Two of these hold a touchscreen against the inside of a robot's front panel, one along each upright edge.
- Screen: 230 mm wide, 150 high, 9 thick, lying flat on the panel. The 9 mm include its self-adhesive gasket, which lies between glass and panel.
- Panel: carries two M4 studs for each clamp, 92 mm apart, 11 mm outside the screen's edge. They are 8 mm long, with a foot 5.5 mm in diameter and 1 mm high.
- M4 flange nuts go on from behind.
- Load: someone leaning on the glass with 200 N, shared by both clamps.
- The screen must come out through the open back of the housing with hand tools.
- Dry, indoors; not seen from outside.
- 600 a year.

The screen's back is 9 mm above the panel and the studs stand beside it, so the clamp is a Z: a foot on the panel, a riser past the screen's edge and a toe over its back. The step is the screen's own 9 mm, so the nuts pull the foot down flat without crushing the glass. The gasket gives a little where the bends come out short.

It is cut from 1.21 mm galvanised sheet and bent twice. Nobody sees it, so the zinc is finish enough.

The toe laps the screen by 8 mm, and the riser keeps 1.3 mm from its edge. Leaning puts 100 N on each clamp, about 15 mm from the studs: 1.5 N m. Spread over the clamp's 105 mm of length, less the two holes, that is 66 MPa. But only the two nuts hold the foot, so the bending gathers round them. If a strip no wider than a nut's 10 mm flange took it all, 50 N at 10 mm from the flange's edge would make 205 MPa. The true peak lies between the two. Plain galvanised sheet (DX51D) breaks at 270 MPa or more, so the clamp holds, though a hard lean may bend soft sheet slightly at the nuts. Two short clips would put the same load into a fraction of the width.

The holes are 6 mm, not 4.5, so that they pass over the studs' feet and the clamp lies flat.

The model, in CadQuery:

```python
"""Screen clamp."""

import cadquery as cq

SKIN = 1.21  # thickness of the sheet
PANEL_T = 9
STUD_PITCH = 92
STUD_HOLE = 6
CLAMP_L, CLAMP_FOOT, CLAMP_RISER, CLAMP_TOE = 105, 7, -8.5, -19  # length; the rest across, from the studs

Near = cq.selectors.NearestToPointSelector

path = [(CLAMP_TOE, PANEL_T), (CLAMP_RISER - SKIN, PANEL_T), (CLAMP_RISER - SKIN, 0), (CLAMP_FOOT, 0)]
other = [(CLAMP_TOE, PANEL_T + SKIN), (CLAMP_RISER, PANEL_T + SKIN), (CLAMP_RISER, SKIN), (CLAMP_FOOT, SKIN)]

clamp = (
    cq.Workplane("XZ", origin=(0, CLAMP_L / 2, 0))
    .polyline(path + other[::-1])
    .close()
    .extrude(CLAMP_L)
    # bent at an inner radius of one thickness
    .edges(Near((CLAMP_RISER - SKIN, 0, PANEL_T)) + Near((CLAMP_RISER, 0, SKIN)))
    .fillet(SKIN)
    .edges(Near((CLAMP_RISER, 0, PANEL_T + SKIN)) + Near((CLAMP_RISER - SKIN, 0, 0)))
    .fillet(2 * SKIN)
    .faces("<Z")
    .workplane(origin=(0, 0, 0))
    .pushPoints([(0, -STUD_PITCH / 2), (0, STUD_PITCH / 2)])
    .hole(STUD_HOLE)
)

result = clamp
```
